Gas body of a flow controller: 2 L/min, 0.5 MPa proof pressure, dry gas; 5,000 a year. Millimetres from the case's centre (x, y) and outer rear face (z forward).
- Case: 41 square inside, rear wall 2; M3 screws at (-17.5, -1.25), (-4, -1.25), (0.7, 16.6), (2.6, -13.5).
- Rc1/8 ports rearward: inlet (-10, -12), outlet (-10, 9.5); fittings tightened by spanner.
- Inlet screens: 7.1 across, stack 4.2, M8x0.75 retainer.
- Sensor from +x at y -12, z 19: body 9 x 6, nose 4.5 flush with a 3 mm channel, O-ring 4.5x1.5; M2.5 at (y, z) (-17, 24), (-7, 14).
- Valve from the front at (-10, 7): O-ring 12x1, spring stack 12 across on a ledge at z 21; M2.5 at ±(7.5, 10.3) from its axis. Seat: 5.76 across, M4x0.5, adjusted through the outlet.
- Board at x=9 on 8 mm M2.5 standoffs, (y, z) (±17, 13), (-1.5, 24.5); jack, 6 wide, (3.5, 10).

Every gas passage and most of the works hang on this piece, so it is one solid brass forging. It is parted through the port axes, with 3 degrees of draft. The ports are 14 mm hexagons with corners on the parting line, so all their sides draw. They give the spanner a hold, with 2 mm of wall round the thread.

Sides and bottom stay as forged; the bores and mating faces are machined. The whole is then nickel-plated, bores included. The inlet steps down through the screen bore and a cone to the 3 mm channel. A 2.8 mm cross bore leads to the valve, and a pressed 3 mm ball will close its outer end.

The valve's bores, 13.5, 12, 10.5 and 5.8 mm, share one axis. That axis lies 2.5 mm off the outlet's, so the 3 mm hole behind the seat just falls inside the 8.1 mm port bore. A screwdriver reaches the seat straight.

Two lugs rise beyond x = 1 round the last two rear screws, with a gap between them for the jack.

CAD program (CadQuery, mm):

```python
"""Flow block."""

from math import cos, radians, tan
import cadquery as cq

POINT = 0.3
REAR_WALL = 2
PORT_X, INLET_Y, OUTLET_Y = -10, -12, 9.5
PORTS = [(PORT_X, INLET_Y), (PORT_X, OUTLET_Y)]
REAR_SCREWS = [(-17.5, -1.25), (-4, -1.25), (0.7, 16.6), (2.6, -13.5)]
MAIN_X = 9
BOARD_SCREWS = [(-17, 13), (17, 13), (-1.5, 24.5)]  # y, z
STANDOFF = 8
BLOCK_BOTTOM, BLOCK_TOP, LUG_TOP, BLOCK_WIDE, BLOCK_FACE = -20.3, MAIN_X - STANDOFF, 5.7, 40, 28
LUG_Z, LUG_GAP, FORGE_DRAFT, FORGE_ROUND = 9.5, (-10.5, 13.5), 3, 1.5
GLAND_DEEP = 1.15
CHANNEL_D = 3
CROSS_D = 2.8
CROSS_Z = 23.3
BALL_SEAT = 2.97
BALL_DEEP = 3.5
SENSOR_Z, SENSOR_D, SENSOR_DEEP, SENSOR_GLAND, SENSOR_NOSE, WINDOW_DEEP = 19, 9, 6, 8.4, 4.5, 10
SENSOR_EARS = [(-5, 5), (5, -5)]
SENSOR_SCREWS = [(INLET_Y + y, SENSOR_Z + z) for y, z in SENSOR_EARS]
M25, M3 = (2.5, 2.05, 5.6, 6.5), (3, 2.5, 4.9, 5.8)  # thread, tap drill, tapped depth, drilled depth
PORT_Z, HEX, HEX_ROUND, HEX_CHAMFER, RC_MOUTH = -9, 14, 15.4, 30, 10
RC_D, RC_PITCH, RC_TAPER = 9.728, 0.907, 1 / 16
RC_LONG, RC_DEEP, RC_DRILL, RC_DRILLED = 5.5, 8, 8.1, 12.8  # full thread, its relief, and the hole that is bored to the cone
RC_END = RC_D - (RC_LONG + RC_PITCH) * RC_TAPER  # port and stud are cut on the taper, and drawn parallel at its small end
SCREEN_BORE = 7.2
SCREEN_OPEN = 5
SCREEN_FLOOR, FUNNEL_DEEP, INLET_DEEP = 20.5, 20.8, 34
RETAINER_D = 8
RETAINER_TAPPED = 17.8
VALVE_Y, VALVE_EARS, NIP = 7, [(-7.5, -10.3), (7.5, 10.3)], 0.1  # the guide stands proud, so that the plate clamps the springs
VALVE_SCREWS = [(PORT_X + x, VALVE_Y + y) for x, y in VALVE_EARS]
GLAND_D, GLAND_FLOOR, CAGE_BORE, CHAMBER_D, CHAMBER_DEEP, LEAD_IN = 13.5, 2.1, 12, 10.5, 9.5, (0.3, 30)  # wide, degrees
GUIDE_FROM = -2.9
LEAF = 0.1
CAGE_LONG = 4
CAGE_Z = GUIDE_FROM - LEAF - CAGE_LONG
LEDGE_DEEP = LEAF - CAGE_Z - NIP
SEAT_BORE, SEAT_REAMED, SEAT_DRILL, SEAT_FLOOR, SEAT_TAPPED, SEAT_DRILLED, OUTLET_DEEP = 5.8, 12.6, 5.7, 13.2, 19.5, 20.5, 24.5
SEAT_THREAD = 4
SEAT_PITCH = 0.5


def turned(profile, at=(0, 0, 0), into=(0, 0, 1)):
    """Revolves a half section of (diameter, z) about the axis that runs from a point into a direction."""
    body = (
        cq.Workplane("XZ")
        .polyline([(d / 2, z) for d, z in profile])
        .close()
        .revolve(360, (0, 0, 0), (0, 1, 0))
    )
    return cq.Workplane(obj=body.val().moved(cq.Location(cq.Plane(at, normal=into))))


def bore(at, into, *steps, point=False):
    """Makes the tool for a stepped hole of (diameter, depth), flat at its floor or ending in a drill's point."""
    profile, top = [(0, 0)], 0
    for d, deep in steps:
        profile += [(d, top), (d, deep)]
        top = deep
    return turned(profile + [(0, top + point * POINT * d)], at, into)


def tapped(at, into, size):
    d, drill, deep, drilled = size
    return bore(at, into, (d, deep), (drill, drilled), point=True)


def countersink(at, into, d, wide, angle):
    deep = wide / tan(radians(angle))
    return turned([(0, 0), (d + 2 * wide, 0), (d, deep), (0, deep)], at, into)


def slab(xs, ys, zs):
    size = [b - a for a, b in (xs, ys, zs)]
    return cq.Workplane(origin=(xs[0], ys[0], zs[0])).box(*size, centered=False)


def make_port_boss():
    long, end = REAR_WALL - PORT_Z, HEX - 0.2
    blank = turned([(0, 0), (end, 0), (HEX_ROUND, (HEX_ROUND - end) / 2 * tan(radians(HEX_CHAMFER))), (HEX_ROUND, long), (0, long)])
    prism = cq.Workplane().polygon(6, HEX / cos(radians(30))).extrude(long).rotate((0, 0, 0), (0, 0, 1), 30)
    return blank.intersect(prism)


forward, back, down = (0, 0, 1), (0, 0, -1), (-1, 0, 0)
side = [(x, BLOCK_WIDE / 2 - abs(x - PORT_X) * tan(radians(FORGE_DRAFT))) for x in (BLOCK_BOTTOM, PORT_X, LUG_TOP)]
block = (
    cq.Workplane("XY", origin=(0, 0, REAR_WALL))
    .polyline([(x, -y) for x, y in side] + side[::-1])
    .close()
    .extrude(BLOCK_FACE - REAR_WALL)
    .edges("|Z")
    .edges("<X or >X")
    .fillet(FORGE_ROUND)
    .cut(slab((BLOCK_TOP, LUG_TOP), (-BLOCK_WIDE / 2, BLOCK_WIDE / 2), (LUG_Z, BLOCK_FACE)))
    .cut(slab((BLOCK_TOP, LUG_TOP), LUG_GAP, (REAR_WALL, LUG_Z)))
)

for x, y in PORTS:
    port = (x, y, PORT_Z)
    block = (
        block.union(make_port_boss().translate(port))
        .cut(bore(port, forward, (RC_END, RC_LONG), (RC_D, RC_DEEP), (RC_DRILL, RC_DRILLED), point=True))
        .cut(countersink(port, forward, RC_DRILL, (RC_MOUTH - RC_DRILL) / 2, 45))
    )

inlet = (PORT_X, INLET_Y, PORT_Z)
block = (
    block.cut(bore(inlet, forward, (RETAINER_D, RETAINER_TAPPED), (SCREEN_BORE, SCREEN_FLOOR), (SCREEN_OPEN, FUNNEL_DEEP), point=True))
    .cut(bore(inlet, forward, (CHANNEL_D, INLET_DEEP), point=True))
    .cut(bore((BLOCK_TOP, INLET_Y, SENSOR_Z), down, (SENSOR_D + 0.1, SENSOR_DEEP),
              (SENSOR_GLAND, SENSOR_DEEP + GLAND_DEEP), (SENSOR_NOSE + 0.1, WINDOW_DEEP)))
    .cut(bore((PORT_X, -BLOCK_WIDE / 2, CROSS_Z), (0, 1, 0), (BALL_SEAT, BALL_DEEP), (CROSS_D, BLOCK_WIDE / 2 + VALVE_Y)))
)

valve = (PORT_X, VALVE_Y, BLOCK_FACE)
block = (
    block.cut(bore(valve, back, (GLAND_D, GLAND_FLOOR), (CAGE_BORE, LEDGE_DEEP), (CHAMBER_D, CHAMBER_DEEP), (SEAT_BORE, SEAT_REAMED),
                   (SEAT_DRILL, SEAT_FLOOR), (SEAT_THREAD, SEAT_TAPPED), (SEAT_THREAD - SEAT_PITCH, SEAT_DRILLED), point=True))
    .cut(bore(valve, back, (CHANNEL_D, OUTLET_DEEP)))
    .cut(countersink(valve, back, GLAND_D, *LEAD_IN))
    .cut(countersink((PORT_X, VALVE_Y, BLOCK_FACE - CHAMBER_DEEP), back, SEAT_BORE, *LEAD_IN))
)

for x, y in REAR_SCREWS:
    block = block.cut(tapped((x, y, REAR_WALL), forward, M3))
for x, y in VALVE_SCREWS:
    block = block.cut(tapped((x, y, BLOCK_FACE), back, M25))
for y, z in SENSOR_SCREWS + BOARD_SCREWS:
    block = block.cut(tapped((BLOCK_TOP, y, z), down, M25))

result = block
```
